Job: pull an evaporating flask onto its ground cone by hand, and push it off again. The part turns on a male M36 x 2 thread and carries a hinged catch that hooks behind the flask's rim.

Datum: the flask's end face, on the axis, measured toward the drive. The male thread runs from 18.5 to 35.5, where a shoulder follows. The glass cone inside is up to 29.2 mm across; the flask's rim is 39 mm across. With the flask seated, the catch turns on two half-knurled 4 mm pins, 10 mm long, at 18.5, standing 15 mm to one side of the axis. Its arms have inner faces 21.8 mm either side of the centre plane, and swing by 120 degrees.

The first turn back should free the catch; the second should eject the flask. Hand torque is 400 N mm, giving about 50 N of pull. Expect solvent splashes and hot vapour. We need 3,000 a year.

Thread, grip and hinge can come out of one mould, so I choose glass-filled PBT, which stands splashes and warmth. An unscrewing core forms the M36 x 2 thread, and two slides form the hinge's flats and pin holes.

The nose ends 2 mm short of the flask's face when seated. One turn is 2 mm, so the first turn releases the catch and brings the nose to the glass, and the second pushes the flask off. The nose is about 38 mm across and bears on the rim; its 31.4 mm bore clears the cone.

The back end stops 3.5 mm before the shoulder, which leaves thread for a lower rim. The grip is 53 mm across with ten flutes. Inside it a ring-shaped pocket keeps the walls even, but leaves solid plastic around the pins. These reach 6.5 mm in from the flats' plane in 3.9 mm holes, a press fit. A flute crosses each hole's mouth, so plastic holds only about 4.5 mm of the pin on its centre line. Each carries about 25 N, 4 mm outside the plastic: at most 25 / (4 x 4.5) x (4 + 6 x 4 / 4.5) = 13 MPa on the hole, which the PBT stands. Flats at 21.5 mm leave the arms 0.3 mm.

CAD program (build123d, mm):

```python
"""Flask clip. z runs along the axis from the drive toward the flask; the seated flask's end face lies at z = 83."""

from math import cos, radians, sin, tan
from build123d import *

CUT = Mode.SUBTRACT


def polar(r, angle):
    return r * cos(radians(angle)), r * sin(radians(angle))


CLIP_THREAD = (36, 2)
CATCH_PIVOT = (-15, 64.5)
CLIP_FLAT = 21.5
PIN_DEPTH = 6.5
NOSE_S = 81


def outline(points):
    """A face through (x, y); (x, y, R) rounds that corner; (x, y, xm, ym) is reached by an arc through (xm, ym)."""
    edges = [Edge.make_three_point_arc(a[:2], b[2:4], b[:2]) if len(b) > 3 else Edge.make_line(a[:2], b[:2]) for a, b in zip(points, points[1:] + points[:1])]
    face = Face(Wire(edges))
    for p in points:
        if len(p) % 2:
            face = face.fillet_2d(p[-1], [face.vertices().sort_by_distance((*p[:2], 0))[0]])
    return face if face.normal_at().Z > 0 else -face


def oblong(x0, x1, y0, y1, *radius):
    return [(x0, y0, *radius), (x1, y0, *radius), (x1, y1, *radius), (x0, y1, *radius)]


def inset(points, by):
    return Face(outline(points).outer_wire().offset_2d(-by, Kind.INTERSECTION)) if by else outline(points)


def prism(points, z0, z1, draft=0, mode=Mode.ADD, plane=Plane.XY, less=0):
    """An extrusion that narrows from z0 to z1 by its draft."""
    face, way = plane.offset(z0) * inset(points, less), plane.z_dir * (z1 - z0)
    face = face if face.normal_at().dot(way) > 0 else -face
    add(Solid.extrude_taper(face, way, draft) if draft else Solid.extrude(face, way), mode=mode)


def revolved(profile, mode=Mode.ADD):
    add(Solid.revolve(Plane.XZ * outline(profile), 360, Axis.Z), mode=mode)


def turned(side, mode=Mode.ADD):
    """All that lies between a side profile (r, z) and the axis."""
    revolved([(0, side[0][1]), *side] + [(0, side[-1][1])] * (side[-1][0] > 0), mode)


def post(d, z0, z1, draft=0, mode=Mode.ADD, at=((0, 0),)):
    with Locations(*at):
        turned([(d / 2, z0), (d / 2 - abs(z1 - z0) * tan(radians(draft)), z1)], mode)


def holes(d, z0, z1, at=((0, 0),)):
    post(d, z0, z1, 0, CUT, at)


def fluted(d, z0, z1, count, depth, share=0.6):
    """A grip with round flutes over that share of its rim, narrowing toward z1."""
    rims = []
    for r, z in ((d / 2, z0), (d / 2 - abs(z1 - z0) * tan(radians(1.5)), z1)):
        step, points = 360 / count, []
        for k in range(count):
            points += [(*polar(r, (k + share / 2) * step), *polar(r - depth, k * step)), (*polar(r, (k + 1 - share / 2) * step), *polar(r, (k + 0.5) * step))]
        rims.append(Pos(0, 0, z) * Rot(0, 0, step / 2) * outline(points).outer_wire())
    add(Solid.make_loft(rims, ruled=True))


x, s = CATCH_PIVOT
with BuildPart() as pocket:
    revolved([(20.3, 51), (23, 51), (22.6, 67), (20.6, 67)])
    for side in (-1, 1):
        prism(oblong(-22, 1, side * (CLIP_FLAT - 2), side * 30), 68, 50, 1, CUT)
        prism(oblong(x - 3.3, x + 3.3, side * 5, side * 30), 68, s - 3.3, 1, CUT)
with BuildPart() as clip:
    fluted(53, 51, 70, 10, 1.6, 0.5)
    post(38.5, 70, NOSE_S, 1)  # the nose pushes the flask off
    add(pocket.part, mode=CUT)
    turned([(CLIP_THREAD[0] / 2, 51), (CLIP_THREAD[0] / 2, 67.5), (16, 68.5), (15.7, NOSE_S)], CUT)
    for side in (-1, 1):
        prism(oblong(-35, -2, 54.5, 75), side * 30, side * CLIP_FLAT, 2, CUT, Plane.XZ)
        holes(3.9, CLIP_FLAT - PIN_DEPTH, CLIP_FLAT, [Pos(x, 0, s) * Rot(side * 90, 0, 0)])

result = clip.part
```
